Each end of a helicopter's flybar carries a moulded nylon paddle, which is glued on. While the glue sets, something must hold the paddle at the pitch the fitter has chosen. Afterwards it stays in place as a safeguard: if the glue ever lets go, it must keep the paddle on the rod against a pull of 10 N at full rotor speed.

The rod is carbon, 2 mm in diameter. It passes lengthwise through a window in the paddle, 3.5 mm along the rod and 4.1 mm across. The window's frame reaches 2 mm above and below the rod's axis. Only the upper side may stand proud. The fitter works from above.

There are two on every machine, 40,000 a year. Keep it light, because it spins far from the mast.

A small steel block that drops into the window and grips the rod with one set screw meets both needs. The window traps it, so the paddle can neither turn nor leave while the block holds.

It is 3.2 mm long and 4 mm wide, so it enters freely yet allows the paddle hardly any turn. The height is 5 mm, but the 2.05 mm bore is not central: the block's middle lies 0.6 mm above the rod. That leaves 2.1 mm above the bore for an M1.6 thread, about six turns, and only 0.9 mm below, so the underside stays inside the frame. A central bore would lose thread or stick out underneath.

At 0.05 N m the screw presses with about 150 N. With friction of 0.2 on two sides it resists 60 N, six times the pull. It is sawn from flat bar, then drilled and tapped in a jig. Nickel plating protects it.

CAD program (build123d, mm):

```python
"""Paddle collar. Axis along Z; the screw enters the face on +Y."""

from build123d import *

LEAD_IN = 0.3
ROD_DRILL = 2.05
M1_6 = 1.6
PADDLE_COLLAR, PADDLE_COLLAR_RISE = (4, 5, 3.2), 0.6  # its bore lies low, to leave room for the thread


def rod(a, b, d, end_d=None):
    """A cylinder or cone from a to b."""
    a, b = Vector(a), Vector(b)
    plane = Plane(a, z_dir=b - a)
    return Solid.make_cone(d / 2, end_d / 2, (b - a).length, plane) if end_d else Solid.make_cylinder(d / 2, (b - a).length, plane)


def lead_in(mouth, into, d, size=LEAD_IN):
    """The chamfer at the mouth of a hole."""
    return rod(mouth, Vector(mouth) + Vector(into) * size, d + 2 * size, d)


width, height, length = PADDLE_COLLAR
with BuildPart() as collar:
    with BuildSketch():
        with Locations((0, PADDLE_COLLAR_RISE)):
            Rectangle(width, height)
        Circle(ROD_DRILL / 2, mode=Mode.SUBTRACT)
    extrude(amount=length)
    add(lead_in((0, 0, 0), (0, 0, 1), ROD_DRILL), mode=Mode.SUBTRACT)
    add(rod((0, 0, length / 2), (0, height, length / 2), M1_6), mode=Mode.SUBTRACT)

result = collar.part
```
